- Joins one suction cup to a gripper's vacuum chamber, and shuts by itself when the cup hangs in free air.
- Above: a G1/8 port in an 8 mm floor, with a 19 mm spot face (the datum) and a recess 13.5 mm wide and 1.2 deep for an O-ring 9.5 x 1.5.
- Below: a rubber cup, pushed on by hand. Its neck has a 12 mm bore for 6 mm, then widens to 15 mm.
- Inside: a loose 7 mm steel ball of 1.4 g. It rests on a strainer, 9.74 mm in diameter and 5 long, pressed in from below, with 12.6 mm² of holes.
- The ball must stay down on a covered cup and shut at about 20 l/min. A cup that seals after that must still be emptied.
- Vacuum to -72 kPa; pull to 32 N; the robot shakes it.
- 9,000 a year.

One turned piece does all three jobs. Hexagon bar of 16 mm in 6061-T6 gives the spanner flats free, which counts at 9,000 a year.

The valve's gap sets the room's size. At 7.75 mm the ring round the ball is 8.7 mm², tighter than the strainer's 12.6 mm². A covered cup's small leak slips through it, and only the rush of a free cup lifts the ball. After 3 mm it meets a 118° cone with a 2.5 mm orifice. It touches the cone on a 3.6 mm circle, where 72 kPa holds it with 0.7 N, far above its weight of 0.014 N. A slanting 0.7 mm bleed hole passes the seat, so a cup that seals late empties and the ball drops.

The G1/8 end is 8 mm long, including an 8.4 mm relief beside the O-ring. The flat hexagon face seats on the spot face.

Below, a 12.5 mm shank fills the cup's neck, and a 15 mm barb, tapered to 12 mm, holds it.

CAD program (CadQuery, mm):

```python
"""Cup stem."""

import math
import cadquery as cq

G18 = (9.728, 0.907, 8.8)
LEAD, THREAD_LEAD = 0.4, 0.2  # chamfers of edges and bores, and of the outlet's mouth
HEX_AF, HEX_H, RELIEF_D, RELIEF_W = 16, 8, 8.4, 1.5
STEM_THREAD_L = 8  # G1/8 stud end, ISO 1179
SHANK_D, SHANK_L, BARB_D, BARB_TIP_D, BARB_LAND, BARB_L = 12.5, 6, 15, 12, 1, 4
HEX_CORNERS, HEX_CHAMFER = HEX_AF / math.cos(math.radians(30)), 0.8
STEM_END = -(HEX_H + SHANK_L + BARB_L)
STRAINER_BORE = 9.7
STRAINER_L = 5
BALL_D, BALL_ROOM_D, BALL_LIFT, ORIFICE_D, OUTLET_D, OUTLET_DEEP = 7, 7.75, 3, 2.5, 5.5, 9  # the room is bored: the gap round the ball sets the flow that shuts it
BLEED_D, BLEED_R, BLEED_LEAN, BLEED_L = 0.7, 2.1, 21, 3.7  # from the outlet's floor past the seat: a cup whose ball has shut is still emptied
POINT_SLOPE = math.radians(31)  # of a 118 degree drill point
POINT = math.tan(POINT_SLOPE) / 2  # its height, per diameter
STRAINER_AT = STEM_END + STRAINER_L
BALL_AT = STRAINER_AT + BALL_D / 2
SEAT_TIP = BALL_AT + BALL_LIFT + BALL_D / 2 / math.cos(POINT_SLOPE)  # apex of the cone that the ball shuts on
BLEED_AT = STEM_THREAD_L - OUTLET_DEEP - POINT * (OUTLET_D - 2 * BLEED_R)


def turned(points):
    """A round piece about the z axis, from the corners (diameter, z) of its half section."""
    return (
        cq.Workplane("XZ")
        .polyline([(d / 2, z) for d, z in points])
        .close()
        .revolve(360, (0, 0, 0), (0, 1, 0))
    )


def drilled(d, depth, lead=THREAD_LEAD):
    """The room of a blind hole below z = 0, with the drill's point and its lead-in."""
    return turned([(0, 0), (d + 2 * lead, 0), (d, -lead), (d, -depth), (0, -depth - POINT * d)])


barb = -HEX_H - SHANK_L
stem = (
    cq.Workplane("XY", origin=(0, 0, STEM_END))
    .polygon(6, HEX_CORNERS)
    .extrude(STEM_THREAD_L - STEM_END)
)
# barb, hexagon with chamfered corners, relief and G1/8 thread
stem = stem.intersect(turned([
    (0, STEM_END), (BARB_TIP_D, STEM_END), (BARB_D, barb - BARB_LAND), (BARB_D, barb), (SHANK_D, barb), (SHANK_D, -HEX_H),
    (HEX_AF - LEAD, -HEX_H), (HEX_CORNERS + LEAD, HEX_CHAMFER - HEX_H), (HEX_CORNERS + LEAD, -HEX_CHAMFER), (HEX_AF - LEAD, 0),
    (RELIEF_D, 0), (RELIEF_D, RELIEF_W), (G18[0], RELIEF_W), (G18[0], STEM_THREAD_L - 2 * LEAD), (G18[0] - 4 * LEAD, STEM_THREAD_L),
    (0, STEM_THREAD_L),
]))
# the strainer's seat, the ball's room and its seat
stem = stem.cut(turned([
    (0, STEM_END), (STRAINER_BORE + 2 * LEAD, STEM_END), (STRAINER_BORE, STEM_END + LEAD), (STRAINER_BORE, STRAINER_AT),
    (BALL_ROOM_D, STRAINER_AT), (BALL_ROOM_D, SEAT_TIP - POINT * BALL_ROOM_D), (0, SEAT_TIP),
]))
# outlet, orifice and bleed hole
outlet = drilled(OUTLET_D, OUTLET_DEEP).translate((0, 0, STEM_THREAD_L))
orifice = (
    cq.Workplane("XY", origin=(0, 0, BALL_AT))
    .circle(ORIFICE_D / 2)
    .extrude(STEM_THREAD_L - BALL_AT)
)
bleed = (
    cq.Workplane("XY", origin=(BLEED_R, 0, BLEED_AT))
    .transformed(rotate=(0, -BLEED_LEAN, 0))
    .transformed(offset=(0, 0, BLEED_D))
    .circle(BLEED_D / 2)
    .extrude(-(BLEED_L + BLEED_D))
)

result = stem.cut(outlet).cut(orifice).cut(bleed)
```
